When a small hall drone lands on its back, its top plate slides over the floor. A ring round the plate's cooling hole should take the scraping.

Requirements, from the hole's centre:
- The plate is flat, 2 mm thick, with a 14 mm hole that must stay fully open.
- Two holes of 2.3 mm in the plate, 11.3 mm to either side, are there to locate the ring.
- Countersunk screws start 16.1 mm from the centre and must stay reachable.
- Other screw heads stand 1.1 mm above the plate; the ring must stand clearly higher.
- It should slide over edges and not catch on them.
- No screws: there is no room under the plate.
- 300 a year.

A ring that scrapes along floors should be tough and cheap to replace, and 300 a year don't justify a mould, so it is printed in PA12 powder.

It stands 2.5 mm high, 1.4 mm above the screw heads. The flank is a cone, from 28.2 mm across at the foot to 22.5 mm at the top, so an edge rides up it. That foot ends 14.1 mm from the centre and leaves 2 mm to the countersunk screws. The 17.2 mm bore keeps the wall 1.6 mm back from the cooling hole all round.

With no room for screws, the flat underside is glued. Two pegs, 2 mm thick and 1.5 mm long, centre the ring while the glue sets and help it against a sideways knock. They end inside the 2 mm plate, and their tips are chamfered by 0.3 mm to find the holes.

The model, in CadQuery:

```python
"""Bezel."""

import cadquery as cq

BEZEL_D, BEZEL_TOP_D, BEZEL_BORE, BEZEL_H = 28.2, 22.5, 17.2, 2.5
PEG_X = 11.3
PEG_D = 2
PEG_L = 1.5


bezel = (
    cq.Workplane("XZ")
    .polyline([
        (BEZEL_BORE / 2, 0),
        (BEZEL_D / 2, 0),
        (BEZEL_D / 2, 0.3),
        (BEZEL_TOP_D / 2, BEZEL_H),
        (BEZEL_BORE / 2, BEZEL_H),
    ])
    .close()
    .revolve(360, (0, 0, 0), (0, 1, 0))
)

pegs = (
    cq.Workplane("XY")
    .pushPoints([(PEG_X, 0), (-PEG_X, 0)])
    .circle(PEG_D / 2)
    .extrude(-PEG_L)
)

bezel = bezel.union(pegs).faces("<Z").edges().chamfer(0.3)

result = bezel
```
